This part closes the rear end of a field robot's welded aluminium equipment bay, which must keep out rain and dust. It stands on the bay's floor between two side plates 366 mm apart, and ends level with their top edges, 300 mm above the floor; a foam gasket under the roof presses on that edge. A charging socket mounts in it from outside, centred 100 mm to one side of the middle and 210 mm above the floor. The socket's body is 24 mm across, and its flange takes four M4 screws on a 32 mm square. Hands push and pull the charging plug every day. Ten are needed a year.

The part has to fill an opening, stiffen the bay's end and carry one socket, so a flat plate does it. I cut it by laser from 5 mm 6061-T6, which welds to the bay's own alloy; at ten a year nothing needs tooling.

The blank is 366 × 300 mm, the full opening, so its edges meet the floor and both sides for welding. Its corners are rounded to 4 mm, and the weld has to fill them because the bay is sealed.

The socket's hole is 24.4 mm, 0.4 over its body. Round it are four M4 threads on the 32 mm square. Five millimetres of plate gives seven turns of M4, enough for the pull of a plug, so no nuts are needed inside the bay where the battery sits.

CAD program (FreeCAD, mm):

```python
"""Rear bulkhead, drawn flat: x runs across the bay from its middle, and y runs up from a line 120 mm above the bay's floor.
The heights below (BODY_HI, FLOOR_Z, DIN_Z and the second number of CHARGE_AT) are from the ground; DIN_Z is that line's."""

import FreeCAD as App
import Part
from FreeCAD import Vector

CHEEK_T = 6
BODY_W = 378
BODY_HI = 1090
BULKHEAD_T = 5
FLOOR_Z = 790
CHARGE_AT = (100, 1000)
CHARGE_D = 24
CHARGE_HOLES = 32
DIN_Z = 910


def corners_of(w, h=None, centre=(0, 0)):
    return [(centre[0] + i * w / 2, centre[1] + j * (h or w) / 2) for i in (-1, 1) for j in (-1, 1)]


BODY_INSIDE = BODY_W - 2 * CHEEK_T


def pierce(shape, d, points):
    return shape.cut([Part.makeCylinder(d / 2, BULKHEAD_T + 2, Vector(x, y, -BULKHEAD_T / 2 - 1)) for x, y in points])


def bulkhead_blank():
    blank = Part.makeBox(BODY_INSIDE, BODY_HI - FLOOR_Z, BULKHEAD_T,
                         Vector(-BODY_INSIDE / 2, FLOOR_Z - DIN_Z, -BULKHEAD_T / 2))
    upright = [e for e in blank.Edges if abs(e.CenterOfMass.z) < 1e-6]
    return blank.makeFillet(4, upright)


charge = (CHARGE_AT[0], CHARGE_AT[1] - DIN_Z)

bulkhead = bulkhead_blank()
bulkhead = pierce(bulkhead, CHARGE_D + 0.4, [charge])
bulkhead = pierce(bulkhead, 4, corners_of(CHARGE_HOLES, centre=charge))

result = bulkhead
Part.show(result)
```
